We need the front left corner post for the frame of a free-standing exhaust gas cabinet, 40 a year. The frame is 1830 high. A foot below and a lifting eye above screw into tapped plugs, 28.6 square and 20 long, that sit in the post's ends.

Measure from the lower end and the front left edge. Rails 35 square butt against the right and rear faces with their undersides at 0, 530 and 1795, and one more against the rear face at 635. Two hinges of a 13 kg door sit on the front face. Their feet are tapped M5, 20 from the left, at 690.5, 726.5, 1665 and 1701. Side sheets are held on the left face by M5 screws, 11 from the front, at 50, 320, 590, 689, 1077, 1501 and 1777.

The cabinet weighs 1150 kg. When it is lifted, count on two of its four corners. It stands indoors.

The plugs ask for a hollow post and the rails for flat faces, so this is a length of 35 × 35 × 3 square tube in S235. It is sawn, drilled in a jig, welded to the rails and powder-coated with the frame. Its inside is 29 square, which leaves a 28.6 plug 0.2 on each side.

Lifting is the worst load: 1150 × 9.81 / 2 = 5640 N. The weakest section lies at the lower hinge, where two 5.5 holes and one M5 thread leave about 320 mm². That gives 18 MPa, against a yield of 235.

The hinge feet carry their own threads, so the four hinge holes are 5.5 clearance holes right through the tube, and the screws come from behind. The seven holes for the side sheets are M5 threads in the left wall alone. Its 3 mm hold 3 / 0.8 = 3.75 turns, enough for a cover.

The model, in build123d:

```python
"""Front left post. Its origin lies in its middle, with x to the right, y to the rear and z up.

The frame's own places count from its front left corner, on the floor, 100 below the post's lower end.
"""

from collections import defaultdict
from build123d import *

def grid(us, vs):
    return [(u, v) for u in us for v in vs]


def both(size):
    return (-size, size)


X, Y, Z, ORIGIN = Vector(1, 0, 0), Vector(0, 1, 0), Vector(0, 0, 1), Vector(0, 0, 0)
STANDING = (Align.CENTER, Align.CENTER, Align.MIN)
CUT = Mode.SUBTRACT
CLEAR = {3: 3.4, 4: 4.5, 5: 5.5, 6: 6.6, 8: 9, 10: 11, 16: 18}  # ISO 273 clearance holes
WIDTH, DEPTH, BASE_Z, TOP_Z = 1950, 1120, 100, 1930
TUBE, TUBE_WALL, TUBE_R = 35, 3, 4
HALF = TUBE / 2
RIGHT_X, REAR_Y, MID_Y, FLOOR_Z, HEAD_Z = WIDTH - TUBE, DEPTH - TUBE, DEPTH / 2, BASE_Z + TUBE, TOP_Z - TUBE
MULLION_X, MID_POST_X = 535, 1215  # left faces
SEAM_RAIL_Z, DECK_Z = 735, 665  # underside of the side rails; top of the deck
DECK_BEAM_YS = (237.5, 590, 900)
FILTER_BEAM_YS, BLOWER_BEAM_YS, ROOF_RAIL_XS = (300, 1006), (660, 938), (MULLION_X, 1420)
UPRIGHT_XS, UPRIGHT_H = (600, 1160), 760
FOOT_BUSH_D = 25
FEET = grid((HALF, MULLION_X + HALF, MID_POST_X + HALF, WIDTH - HALF), (HALF, DEPTH - HALF))
POST_L, CROSS_L, LEFT_BAY, RIGHT_BAY = TOP_Z - BASE_Z, REAR_Y - TUBE, MID_POST_X - TUBE, RIGHT_X - MID_POST_X - TUBE
MEMBERS = {
    "Front left post": (Z, POST_L, [(0, 0, BASE_Z)]),
    "Rear post": (Z, POST_L, [(x, REAR_Y, BASE_Z) for x in (0, RIGHT_X)]),
    "Middle post": (Z, POST_L, [(MID_POST_X, y, BASE_Z) for y in (0, REAR_Y)]),
    "Front right post": (Z, POST_L, [(RIGHT_X, 0, BASE_Z)]),
    "Side base rail": (Y, CROSS_L, [(x, TUBE, BASE_Z) for x in (0, RIGHT_X)]),
    "Side seam rail": (Y, CROSS_L, [(x, TUBE, SEAM_RAIL_Z) for x in (0, RIGHT_X)]),
    "Cross rail": (Y, CROSS_L, [(0, TUBE, DECK_Z - TUBE), (MID_POST_X, TUBE, BASE_Z), (MID_POST_X, TUBE, DECK_Z - TUBE), (MULLION_X, TUBE, BASE_Z)]),
    "Roof rail": (Y, CROSS_L, [(x, TUBE, HEAD_Z) for x in (0, RIGHT_X, *ROOF_RAIL_XS)]),
    "Long base rail": (X, LEFT_BAY, [(TUBE, y, BASE_Z) for y in (0, REAR_Y)]),
    "Long upper rail": (X, LEFT_BAY, [(TUBE, y, z) for z in (DECK_Z - TUBE, HEAD_Z) for y in (0, REAR_Y)]),
    "Right bay rail": (X, RIGHT_BAY, [(MID_POST_X + TUBE, y, z) for z in (BASE_Z, HEAD_Z) for y in (0, REAR_Y)]),
    "Outer deck beam": (X, LEFT_BAY, [(TUBE, y - HALF, DECK_Z - TUBE) for y in DECK_BEAM_YS[::2]]),
    "Middle deck beam": (X, LEFT_BAY, [(TUBE, DECK_BEAM_YS[1] - HALF, DECK_Z - TUBE)]),
    "Deck strut": (Z, DECK_Z - TUBE - FLOOR_Z, [(MULLION_X, y - HALF, FLOOR_Z) for y in DECK_BEAM_YS[1:]]),
    "Mullion": (Z, HEAD_Z - DECK_Z, [(MULLION_X, 0, DECK_Z)]),
    "Hinge jamb": (Z, HEAD_Z - DECK_Z, [(MID_POST_X - TUBE, 0, DECK_Z)]),
    "Panel upright": (Z, UPRIGHT_H, [(x - HALF, DECK_BEAM_YS[0] - HALF, DECK_Z) for x in UPRIGHT_XS]),
    "Blower beam": (X, MID_POST_X + TUBE - MULLION_X, [(MULLION_X, y - HALF, FLOOR_Z) for y in BLOWER_BEAM_YS]),
    "Filter beam": (X, WIDTH - MID_POST_X - 5, [(MID_POST_X, y - HALF, FLOOR_Z) for y in FILTER_BEAM_YS]),
}
SEAM_Z = 739.5
TOOTH_PITCH = 116.5
EDGE_SCREW_Y, EDGE_SCREW_ZS, BASE_SCREW_PITCH, TOP_SCREW_PITCH = 11, (150, 420, 690, 789, 1177, 1601, 1877), 352, 280
EDGE_SCREWS = grid((EDGE_SCREW_Y, DEPTH - EDGE_SCREW_Y), EDGE_SCREW_ZS)
LOWER_SCREWS = [p for p in EDGE_SCREWS if p[1] < SEAM_Z] + [(MID_Y + k * BASE_SCREW_PITCH, BASE_Z + HALF) for k in (-1, 0, 1)] + [(MID_Y + k * TOOTH_PITCH, SEAM_RAIL_Z + HALF) for k in (-3, -1, 1, 3)]
UPPER_SCREWS = [p for p in EDGE_SCREWS if p[1] > SEAM_Z] + [(MID_Y + k * TOP_SCREW_PITCH, TOP_Z - HALF) for k in (-1, 0, 1)] + [(MID_Y + k * TOOTH_PITCH, SEAM_RAIL_Z + HALF) for k in (-2, 0, 2)]
ANCHORS = [(MID_Y + k, BASE_Z + HALF) for k in (*both(490), *both(433))]
RIVET_NUT_D = 13
BACK_SEAM_X, BACK_SCREW_ZS = MID_POST_X + HALF, (200, 740, 1280, 1820)
LEFT_BACK_SCREWS = grid((HALF, BACK_SEAM_X - 9), BACK_SCREW_ZS) + grid((620,), (BASE_Z + HALF, DECK_Z - HALF, TOP_Z - HALF))
RIGHT_BACK_SCREWS = grid((BACK_SEAM_X + 9, WIDTH - HALF), BACK_SCREW_ZS) + grid((1590,), (BASE_Z + HALF, TOP_Z - HALF))
ROOF_SCREWS = grid((WIDTH / 3, 2 * WIDTH / 3), (HALF + 5, DEPTH - HALF - 5)) + grid((HALF, *(x + HALF for x in ROOF_RAIL_XS), WIDTH - HALF), (MID_Y - 190, MID_Y + 190))
LEFT_DOOR = dict(xs=(0, 549.5), z=632, hinges=(808.5, 1783), handle=(521.5, 1247.5), louvres=809)
MIDDLE_DOOR = dict(xs=(555, 1228), z=632, hinges=(808.5, 1783), handle=(583, 1247.5), louvres=809)
RIGHT_DOOR = dict(xs=(1233.5, WIDTH), z=104, hinges=(224, 1014, 1804), handle=(1262, 1271), louvres=279)
LARGE_DOORS = {"left": (LEFT_DOOR, 1), "middle": (MIDDLE_DOOR, -1), "right": (RIGHT_DOOR, -1)}  # 1: hinged at its left edge
HINGE_FOOT_SCREWS = grid((20,), both(18))
FILLER_SCREW_ZS = (220, 546)
BACKPLATE_T = 2.5
POWER_BOX_SCREWS = [(150, HALF + 3), (1000, HALF + 3), (MULLION_X + HALF, 100), (MULLION_X + HALF, 190)]
ELBOW_R = 100
TEE_ARM = 100
STUB_L = 65
BELLOWS_L = 60
FLANGE_L = 15
SEAL_T = 2
NOZZLE = STUB_L + FLANGE_L
LINK = 2 * NOZZLE + SEAL_T + BELLOWS_L  # from one vessel's wall to the next
LAG_T = 50
LEG_H = LAG_T
REACTOR_X = 260
REACTOR_W = 324
REACTOR_YS = (110, 748)
REACTOR_FRONT_T = 8
VESSEL_Z = DECK_Z + LEG_H
REACTOR_AT = Vector(REACTOR_X, REACTOR_YS[0] + REACTOR_FRONT_T, VESSEL_Z)  # its places count from here
REACTOR_LEGS = grid(both(135), [y - REACTOR_AT.Y for y in DECK_BEAM_YS[:2]])
PLATE_PITCH = 3.6
PLATES = 45
CASING_T = 2
CORE_W = PLATES * PLATE_PITCH
CASING_W = CORE_W + 2 * CASING_T
EXCHANGER_Y = 670
INLET_PORT_Y = -295
HOT_X = REACTOR_X + REACTOR_W / 2 + LINK + CASING_W / 2
COLD_X = HOT_X + CASING_W + LINK
EXCHANGER_LEGS = grid(both(55), [y - EXCHANGER_Y for y in DECK_BEAM_YS[1:]])
FILTER_W = 400
FILTER_AT = Vector(COLD_X + CASING_W / 2 + LINK + FILTER_W / 2, 276, 0)
FILTER_LEGS = grid(both(160), [y - FILTER_AT.Y for y in FILTER_BEAM_YS])
VALVE_L = 80
INLET_AT = (COLD_X, EXCHANGER_Y + INLET_PORT_Y)
BYPASS_Y = INLET_AT[1] + ELBOW_R + BELLOWS_L + FLANGE_L + SEAL_T + VALVE_L / 2
OUTLET_AT = (COLD_X + TEE_ARM + ELBOW_R, BYPASS_Y + VALVE_L / 2 + SEAL_T + FLANGE_L + TEE_ARM)
BLOWER_AT = Vector(COLD_X, OUTLET_AT[1], 390)
MOUNT_X = 115
MOUNTS = grid([BLOWER_AT.X + u for u in both(MOUNT_X)], BLOWER_BEAM_YS)
BEAM_NUTS, BEAM_NUT_D = MOUNTS + [(FILTER_AT.X + u, FILTER_AT.Y + v) for u, v in FILTER_LEGS], 11
PANEL_Y = DECK_BEAM_YS[0] - HALF - BACKPLATE_T
PANEL_SCREWS = grid(UPRIGHT_XS, (700, 1052, 1404))
DOOR_SWITCH_XS = (495, 660, 1340)
DOOR_SWITCH_SCREWS = both(19.5)
TRAY_LIFT = 5
LANE = 20
TRAYS = {  # middle of the first tie's place on the back of the web, way along, way that it faces, ends, lanes, screw holes, their thread
    "Power riser": ((MULLION_X, 95, 760), Z, -X, (-60, 1165), 3, grid((225, TOP_Z - HALF - 760), (0,)), 5),
    "Signal riser": ((UPRIGHT_XS[1] + LANE / 2, PANEL_Y - TRAY_LIFT, 330), Z, -Y, (-18, 1368), 3, [(z - 330, LANE / 2) for x, z in PANEL_SCREWS if x == UPRIGHT_XS[1]], 6),
    "Cross tray": ((300, 260, HEAD_Z), X, -Z, (120, 1645), 3, grid([x + HALF - 300 for x in (*ROOF_RAIL_XS, RIGHT_X)], (LANE / 2,)), 5),
    "Rear tray": ((ROOF_RAIL_XS[1] + HALF, 400, HEAD_Z), Y, -Z, (-40, 490), 4, grid((-25, 470), (0,)), 5),
}


def toward(point, z_dir, x_dir=None):
    """The place at a point whose z axis looks along z_dir."""
    z_dir = Vector(z_dir)
    return Location(Plane(origin=point, z_dir=z_dir, x_dir=x_dir or (X if abs(z_dir.X) < 1e-6 else Z.cross(z_dir))))


def boss(points, way, d, height, mode=Mode.ADD):
    with Locations(*[toward(point, way) for point in points]):
        Cylinder(d / 2, height, align=STANDING, mode=mode)


def drill(points, way, d, depth):
    boss(points, way, d, depth, CUT)


def tray_plane(name):
    origin, along, faces, *_ = TRAYS[name]
    return Plane(origin, along, faces)


def tray_screws(name, lift=0):
    return [tray_plane(name).from_local_coords((u, v, lift)) for u, v in TRAYS[name][5]]


def frame_holes():
    """Every hole in the frame: point on a face, way in, diameter, depth. Threads are drawn at their major diameter."""
    wall = TUBE_WALL + 1  # the covers' M5 and M6 take only the wall's 3 mm of thread, which strips at over 7 kN
    holes = []
    for x, way in ((0, X), (WIDTH, -X)):
        holes += [((x, y, z), way, 5, wall) for y, z in LOWER_SCREWS + UPPER_SCREWS]
        holes += [((x, y, z), way, RIVET_NUT_D, wall) for y, z in ANCHORS]
    holes += [((x, DEPTH, z), -Y, 5, wall) for x, z in LEFT_BACK_SCREWS + RIGHT_BACK_SCREWS]
    holes += [((x, y, TOP_Z), -Z, 5, wall) for x, y in ROOF_SCREWS]
    holes += [((x, y, BASE_Z), Z, FOOT_BUSH_D, wall) for x, y in FEET]
    for door, side in LARGE_DOORS.values():
        holes += [((door["xs"][side < 0] + side * u, 0, z + v), Y, CLEAR[5], TUBE) for z in door["hinges"] for u, v in HINGE_FOOT_SCREWS]
    holes += [((MID_POST_X, HALF, z), X, 5, wall) for z in FILLER_SCREW_ZS]
    holes += [((x, y, FLOOR_Z), -Z, 6, wall) for x, y in POWER_BOX_SCREWS]
    for (x, y), legs in (((REACTOR_X, REACTOR_AT.Y), REACTOR_LEGS), ((HOT_X, EXCHANGER_Y), EXCHANGER_LEGS), ((COLD_X, EXCHANGER_Y), EXCHANGER_LEGS)):
        holes += [((x + u, y + v, DECK_Z), -Z, CLEAR[8 if v == legs[0][1] else 10], TUBE) for u, v in legs]  # the rear legs slide as the vessels grow
    holes += [((x, y, FLOOR_Z + TUBE), -Z, BEAM_NUT_D, wall) for x, y in BEAM_NUTS]
    holes += [((x, PANEL_Y + BACKPLATE_T, z), Y, 6, wall) for x, z in PANEL_SCREWS]
    holes += [((x + u, HALF, HEAD_Z), Z, 5, wall) for x, u in grid(DOOR_SWITCH_XS, DOOR_SWITCH_SCREWS)]
    holes += [((MULLION_X + HALF, point.Y, HEAD_Z), Z, 5, wall) for point in tray_screws("Cross tray")[:1] + tray_screws("Rear tray")]
    holes += [((HALF, DEPTH - tray_screws("Cross tray")[-1].Y, HEAD_Z), Z, 5, wall), (tray_screws("Power riser")[-1], X, 5, wall)]
    return holes


def turned_round(along, corner):
    """The cross members of the right side are those of the left, turned round."""
    return along == Y and Vector(corner).X == RIGHT_X


def member_holes(name):
    """The holes of a member, from its middle: {(way in, diameter, depth): points}. All its copies are drilled alike."""
    along, length, corners = MEMBERS[name]
    size, own = Vector(TUBE, TUBE, TUBE) + along * (length - TUBE), defaultdict(list)
    for middle in [Vector(corner) + size / 2 for corner in corners if not turned_round(along, corner)]:
        for point, way, d, depth in frame_holes():
            at = Vector(point) - middle
            if way != along and all(abs(v) <= s / 2 + 0.01 for v, s in zip(at, size)) and at not in own[tuple(way), d, depth]:
                own[tuple(way), d, depth].append(at)
    return own


name = "Front left post"

along, length, _ = MEMBERS[name]
with BuildPart() as piece:
    with BuildSketch(Plane(toward(ORIGIN, along))):
        RectangleRounded(TUBE, TUBE, TUBE_R)
        RectangleRounded(TUBE - 2 * TUBE_WALL, TUBE - 2 * TUBE_WALL, TUBE_R - TUBE_WALL, mode=CUT)
    extrude(amount=length / 2, both=True)
    for (way, d, depth), points in member_holes(name).items():
        drill(points, way, d, depth)

result = piece.part
```
